Cables enter a robot's elbow through a hollow hub on the joint's axis. The joint turns through 235°, and outside the hub the cables wind up like a clock spring. Their inner end needs an anchor that belongs to the elbow.

Origin: joint axis at the elbow's mid-plane. Distances out are along the axis, mm.
- Fixing: a steel plate, parallel to the axis and 9.5 in front of it, facing back. Two M3 threads at 15 and 25 out, 3 above the axis.
- Hub: 49 bore from 42 to 62 out, then 51 to 69.5, fixed to the lower arm. It turns round this part, which must not touch it.
- The spiral lies at 76 out. The cover's inside is at 89.
- Smallest bend radius of the cables: 12.
- Load: the pull of the cables.
- It has to be fitted from outside the elbow, in through the hub.

The anchor sits about 50 mm further out than the nearest place to screw it down, so this is an arm with a drum at its tip. It is cut from 1.5 mm DC01, bent once, rolled at the end and zinc plated.

A 20 mm wide foot takes the two M3 screws. From its bent edge an arm, 8 mm high, runs out through the hub to 80 mm from the mid-plane. Its last 8 mm continue as a tongue, rolled through 240° to a 14 mm outside radius, so the cables keep more than their 12 mm. The drum covers 72 to 80 mm out, with the spiral at its middle.

The drum's centre is less than 5 mm from the joint axis. Its farthest point is therefore under 19 mm out, and the hub's bore has a radius of 24.5 mm. Foot and arm stay within 17 mm of the axis, so the whole part passes in through the hub. A slot of 3 × 3.5 mm beside the drum takes the cable tie.

The model, in build123d:

```python
"""Offset bracket. Its end is rolled to a drum round the joint's axis, on which the cables wind.

The origin is on the foot's underside, at its bent edge and the middle of its width: 20 out from the elbow's mid-plane,
13 above the joint's axis and 9.5 in front of it. -Y points out, X up and Z back."""

import math
from collections import namedtuple
from build123d import *

Holes = namedtuple("Holes", "plane spots d depth kind")
PITCH = {3: 0.5, 4: 0.7, 5: 0.8, 6: 1.0, 8: 0.5}  # M8 is a fine thread
CLEAR = {3: 3.4, 4: 4.5, 6: 6.6}
RUN_OUT = 2  # pitches of core hole under a blind thread
LEAD_IN = 0.5
REAM_STOCK = 0.2
REAM_RUN_OUT = 1.5


def top(z, x=0, y=0):
    return Plane((x, y, z), (1, 0, 0), (0, 0, 1))


def under(z, x=0, y=0):
    return Plane((x, y, z), (1, 0, 0), (0, 0, -1))


def near(y, x=0, z=0):
    return Plane((x, -y, z), (1, 0, 0), (0, -1, 0))


def front(x, y=0, z=0):
    return Plane((x, y, z), (0, 1, 0), (1, 0, 0))


def back(x, y=0, z=0):
    return Plane((x, y, z), (0, -1, 0), (-1, 0, 0))


def grid(us, vs):
    return [(u, v) for u in us for v in vs]


DOWEL_FLOAT = 0.4  # a dowel's "long" hole is drawn out so much along x
DOWEL_SLIP = 0.02  # and is so much wider than the dowel
TIE_T = 1.5
TIE_WIDTH = 20
TIE_FOOT = 15
TIE_OFFSET = 60
TIE_SPOTS = grid([-10], [-5, 5])


def contour(circles, inset=0.0):
    """The face inside a band laid anticlockwise round circles (x, y, r)."""
    rounds = [(Vector(x, y), r - inset) for x, y, r in circles]
    pairs = list(zip(rounds, rounds[1:] + rounds[:1]))
    normals, edges = [], []
    for (a, ra), (b, rb) in pairs:
        along, lean = (b - a).normalized(), (ra - rb) / (b - a).length
        normals.append(along * lean + Vector(along.Y, -along.X) * math.sqrt(1 - lean**2))
    for k, ((a, ra), (b, rb)) in enumerate(pairs):
        come, go = normals[k - 1], normals[k]
        if ra:
            edges.append(Edge.make_tangent_arc(a + come * ra, Vector(-come.Y, come.X), a + go * ra))
        edges.append(Edge.make_line(a + go * ra, b + go * rb))
    return Face(Wire(edges))


def rounded(corners):
    """A polygon through corners (x, y, radius), anticlockwise."""
    points, circles = [Vector(x, y) for x, y, _ in corners], []
    for k, (_, _, r) in enumerate(corners):
        a, b = (points[k - 1] - points[k]).normalized(), (points[(k + 1) % len(points)] - points[k]).normalized()
        sine = b.cross(a).Z
        centre = points[k] + (a + b) * (r / abs(sine) if r else 0)
        circles.append((centre.X, centre.Y, math.copysign(r, sine)))
    return contour(circles)


def oblong(x0, x1, y0, y1, r):
    return rounded([(x0, y0, r), (x1, y0, r), (x1, y1, r), (x0, y1, r)])


def prism(plane, face, length, taper=0):
    way = plane.z_dir * length
    return Solid.extrude_taper(plane * face, way, taper) if taper else Solid.extrude(plane * face, way)


def chamfered(profile):
    """A turned profile (r, z) in which a third number breaks that corner."""
    points = []
    for k, (r, z, *size) in enumerate(profile):
        for other in (profile[k - 1], profile[(k + 1) % len(profile)]) if size else [None]:
            step = (Vector(*other[:2]) - Vector(r, z)).normalized() * size[0] if size else Vector()
            points.append((r + step.X, z + step.Y))
    return points


def turned(profile):
    with BuildPart() as part:
        with BuildSketch(Plane.XZ):
            Polygon(*chamfered(profile), align=None)
        revolve(axis=Axis.Z)
    return part.part


def strip(path, t, width):
    """Sheet bent along a path (x, z) of its underside, with an inner radius of one thickness."""
    points = [Vector(*p) for p in path]
    ways = [(b - a).normalized() for a, b in zip(points, points[1:])]
    lower, upper = [], []
    for k, p in enumerate(points):
        a, b = ways[max(k - 1, 0)], ways[min(k, len(ways) - 1)]
        q = p + Vector(-a.Y - b.Y, a.X + b.X) * (t / (1 + a.dot(b)))
        radii = (0, 0) if a is b else (2 * t, t) if a.cross(b).Z > 0 else (t, 2 * t)
        lower.append((p.X, p.Y, radii[0]))
        upper.append((q.X, q.Y, radii[1]))
    return prism(near(-width / 2), rounded(lower + upper[::-1]), width)


def centred(length, width, r):
    return oblong(-length / 2, length / 2, -width / 2, width / 2, r)


def hole_shape(d, depth, kind):
    if kind == "window":
        return prism(under(0), centred(*d), depth)
    if kind == "long":
        return prism(under(0), contour([(way * DOWEL_FLOAT / 2, 0, (d + DOWEL_SLIP) / 2) for way in (1, -1)]), depth)
    wall = [(d / 2, 0), (d / 2, -depth), (0, -depth)]
    if kind == "bore":
        wall[:1] = [(d / 2 + LEAD_IN, 0), (d / 2, -LEAD_IN)]
    if kind in ("tap", "ream blind"):
        core, end = ((d - PITCH[d]) / 2, depth + RUN_OUT * PITCH[d]) if kind == "tap" else (round(d - REAM_STOCK, 1) / 2, depth + REAM_RUN_OUT)
        wall[2:] = [(core, -depth), (core, -end), (0, -end - core * math.tan(math.radians(20)))]
    return turned([(0, 0), *wall][::-1])


def machine(*tables):
    """Cuts holes into the part that is being built."""
    for plane, spots, *sizes in tables:
        tool = hole_shape(*sizes)
        add([plane.location * Pos(u, v) * tool for u, v in spots], mode=Mode.SUBTRACT)


def pierced(spots, d, t):
    return Holes(top(t), spots, d, t, "drill")


def tie_path(height):
    return [(-TIE_FOOT, 0), (0, 0), (0, height)]


COIL_R = 14
COIL_ANGLE = 240
COIL_BAND = 8
OFFSET_DRUM, OFFSET_EDGE = 5, 13  # heights above the foot: where the drum starts, and the arm's free edge


def offset_bracket_stem():
    with BuildPart() as part:
        add(strip(tie_path(OFFSET_EDGE), TIE_T, TIE_WIDTH))
        add(prism(front(-TIE_T), rounded([(0, OFFSET_DRUM, 0), (0, OFFSET_EDGE, 0), (-TIE_OFFSET, OFFSET_EDGE, 2), (-TIE_OFFSET, OFFSET_DRUM, 0)]), TIE_T))
        with BuildSketch(back(0, COIL_BAND - 2 - TIE_OFFSET, (OFFSET_DRUM + OFFSET_EDGE) / 2)):
            RectangleRounded(3, 3.5, 1)
        extrude(amount=TIE_T, mode=Mode.SUBTRACT)
        machine(pierced(TIE_SPOTS, CLEAR[3], TIE_T))
    return part.part


def offset_section():
    return under(OFFSET_DRUM) * oblong(-TIE_T, 0, TIE_OFFSET - COIL_BAND, TIE_OFFSET, 0)


with BuildPart() as part:
    add(offset_bracket_stem())
    revolve(offset_section(), Axis((-COIL_R, 0, OFFSET_DRUM), (0, 1, 0)), COIL_ANGLE)

result = part.part
```
